We need the lid over the live power electronics of a wall-mounted drive. The control unit is screwed onto it.

Datum: the drive's middle, its feet, and the wall. The frame has a rebate 125 mm wide whose top is 300.5 mm up. The rebate's floor is 113 mm out, its edge 116, and a sponge strip in it should be squeezed to 1.1 mm. Posts with M4 threads at ±52, 93 up, end 123 out. Two steel angles with feet 11 × 17 mm join the lid inside its top end, at ±52.5. A second lid lies below 86 up and tucks a tongue under yours.

The control unit's flat back lies 124 out. Its M4 screws come from the front at ±40, 111 and 289 up. Its cable collar, 24.6 × 12.6 mm, passes at −28, 276 up.

Someone may press 40 N on the middle. Water drips from above. 20,000 a year.

A lid held only near its ends, over 205 mm, must hardly bend when someone presses 40 N on the middle. Its form does that more than its thickness.

It is pressed from 1 mm galvanised steel as a shallow tray, 124 × 213.8 mm, with a rim 9.9 mm deep at the top and both sides. The rim raises the section from 10 to about 500 mm⁴, so 40 N bends the tray as a whole by 40 × 205³ / (48 × 210,000 × 500) = 0.07 mm. The sheet dips more between its side rims, which stand 122 mm apart. As a long plate resting on them, with a plate stiffness of 19,200 N·mm for 1 mm steel, it gives 0.017 × 40 × 122² / 19,200 = 0.5 mm. That makes about 0.6 mm in all. A flat sheet would give 3.3 mm.

The rim ends 1.1 mm above the rebate's floor, on the sponge strip, and 1.9 mm below the frame's edge, so drips have to pass the strip. The lower end has no rim, because the other lid's tongue slides under it.

Four 5.4 mm holes take clinch nuts for the control unit, as nobody can reach behind the closed lid. The cable slot is 25.6 × 13.6 mm, 0.5 mm clear of the collar all round. Steel also joins the lid to the frame's earth.

The part in build123d (millimetres):

```python
"""Power lid."""

from math import radians, tan
from build123d import *

SIDES = (-1, 1)
M4_CLEAR = 4.5
RIM_Z = 116
REBATE_Z = 113
POST_X = 52
POWER_LID_SCREWS = [(s * POST_X, 93) for s in SIDES]
LINK_X = -28
LINK_SLOT_Y = 276
LINK_SLOT = (22, 10)
LID_W = 124
LID_TOP = 300
LID_SEAM = 86
LID_Z = 124
LID_T = 1
LID_CORNER = 5.5
LID_EDGE = 3
CLINCH_HOLE = {3: 4.2, 4: 5.4}
LID_SLOT = (LINK_SLOT[0] + 3.6, LINK_SLOT[1] + 3.6, 3.8)
SEAM = 0.4
STRIP_GAP = 1.1
LID_RIM = REBATE_Z + STRIP_GAP  # the lids bear on their posts
TRAY_SCREW_X, TRAY_SCREW_YS = 40, (111, 289)
TRAY_SCREWS = [(s * TRAY_SCREW_X, y) for y in TRAY_SCREW_YS for s in SIDES]


def lean(length, angle):
    return length * tan(radians(angle))


def outline(w, h, r=0, at=((0, 0),)):
    """Rectangles, rounded by r, about each of the places."""
    with BuildSketch() as sketch:
        with Locations(*at):
            if r:
                RectangleRounded(w, h, r)
            else:
                Rectangle(w, h)
    return sketch.sketch


def polygon(points, r=0):
    with BuildSketch() as sketch:
        with BuildLine():
            Polyline(*points, close=True)
        make_face()
        if r:
            fillet(sketch.vertices(), r)
    return sketch.sketch


def bent(points, corners):
    """The section of a bent strip: a polygon whose corners, by number, have these radii."""
    with BuildSketch() as sketch:
        add(polygon(points))
        for k, radius in corners.items():
            fillet(sketch.vertices().sort_by_distance(points[k])[0], radius)
    return sketch.sketch


def symmetric(half):
    """The points of a right half, followed by their mirror images."""
    return [*half, *((-x, y) for x, y in reversed(half))]


def prism(sketch, z0, z1, draft=0, mode=Mode.ADD, r=0):
    """Extrudes a sketch from z0 to z1; it narrows by the draft on the way, and its far edges are rounded by r."""
    bodies = extrude(Plane.XY.offset(z0) * sketch, abs(z1 - z0), dir=(0, 0, z1 - z0), mode=Mode.PRIVATE).solids()
    if draft:
        foot = Plane((0, 0, z0), z_dir=(0, 0, z1 - z0))
        bodies = [body.draft(body.faces().filter_by(Plane.XY, reverse=True), foot, draft) for body in bodies]
    if r:
        bodies = [body.fillet(r, body.edges().group_by(Axis.Z)[-(z1 > z0)]) for body in bodies]
    add(bodies, mode=mode)


def pins(at, d, z0, z1, draft=0, mode=Mode.ADD, r=0):
    """Round bosses, d across at z0, which narrow by the draft toward z1; their far edges are rounded by r."""
    with BuildPart(mode=Mode.PRIVATE) as pin:
        if draft:
            Cone(d / 2, d / 2 - lean(abs(z1 - z0), draft), abs(z1 - z0))
        else:
            Cylinder(d / 2, abs(z1 - z0))
        if r:
            fillet(pin.edges().sort_by(Axis.Z)[-1], r)
    with Locations(*[Location((x, y, (z0 + z1) / 2), (0 if z1 > z0 else 180, 0, 0)) for x, y in at]):
        add(pin.part, mode=mode)


def holes(at, d, z0, z1, draft=0, r=0):
    pins(at, d, z0, z1, draft, Mode.SUBTRACT, r)


def lid_form(inset, low=LID_SEAM + SEAM / 2, rim=LID_RIM):
    """The solid form of the lids from low upward, or the room so far inside it."""
    half, top = LID_W / 2 - inset, LID_TOP - inset
    with BuildPart() as form:
        prism(bent(symmetric([(half, low), (half, top)]), dict.fromkeys((1, 2), LID_CORNER - inset)), rim, LID_Z - inset)
        fillet(form.edges().group_by(Axis.Z)[-1].sort_by(Axis.Y)[1:], LID_EDGE - inset)
    return form.part


with BuildPart() as lid:
    add(lid_form(0))
    add(lid_form(LID_T), mode=Mode.SUBTRACT)
    holes(POWER_LID_SCREWS, M4_CLEAR, RIM_Z, LID_Z)
    holes(TRAY_SCREWS, CLINCH_HOLE[4], RIM_Z, LID_Z)
    prism(outline(*LID_SLOT, [(LINK_X, LINK_SLOT_Y)]), RIM_Z, LID_Z, mode=Mode.SUBTRACT)

result = lid.part
```
